Hired drones get dropped on grass at odd angles, and this foot takes the blow. It sits on two flat legs, each 3 mm thick and 10 mm wide at the end, with inner faces 33 mm apart. The datum is midway between the leg ends: z toward the ground, y from leg to leg. The legs come from -z and end at z = 0.

The foot must reach at least 20 mm beyond the leg ends, to keep the payload off the ground. A speed controller lies beyond z = -27 and must not be touched. A landing puts 25 N on one foot, straight up or sideways. It must not dig into turf, whichever way it touches down. We use 4,000 a year, plus spares.

A ball meets the ground the same way at any angle and has no edge to catch in turf. I mould it in foam, which softens the blow and weighs little.

The legs' outer faces are 39 mm apart, and that sets the size. A 46 mm ball leaves 3.5 mm of foam outside them at its middle; a 40 mm ball would leave only 0.5 mm. It reaches 23 mm toward the ground and stops 4 mm short of the controller.

Two slits, 10 x 3 mm, take the leg ends as far as the ball's centre. They run along z, so the mould opens in that direction. Left full length, their outer lips would thin to a feather edge. I cut the foam away there and keep 7.5 mm of closed slit, with lips about 2 mm thick at the mouth.

The legs are glued in over about 450 mm², so 25 N gives 0.06 MPa. The joint is still to be tested.

The model, in build123d:

```python
"""Ball foot."""

from build123d import *

MOUNT_WIDTH = 33
BALL_D = 46
LEG_T = 3
TONGUE = 10
SLIT_DEPTH = 7.5
HANGING = (Align.CENTER, Align.CENTER, Align.MAX)

with BuildPart() as ball:
    Sphere(BALL_D / 2)
    with GridLocations(0, MOUNT_WIDTH + LEG_T, 1, 2):  # slits for the legs' tongues
        Box(TONGUE, LEG_T, BALL_D / 2, align=HANGING, mode=Mode.SUBTRACT)
    with Locations(*[(0, side * (MOUNT_WIDTH + BALL_D / 4) / 2, -SLIT_DEPTH) for side in (-1, 1)]):  # no feather edge at their mouths
        Box(TONGUE, BALL_D / 4, BALL_D / 2, align=HANGING, mode=Mode.SUBTRACT)

result = ball.part
```
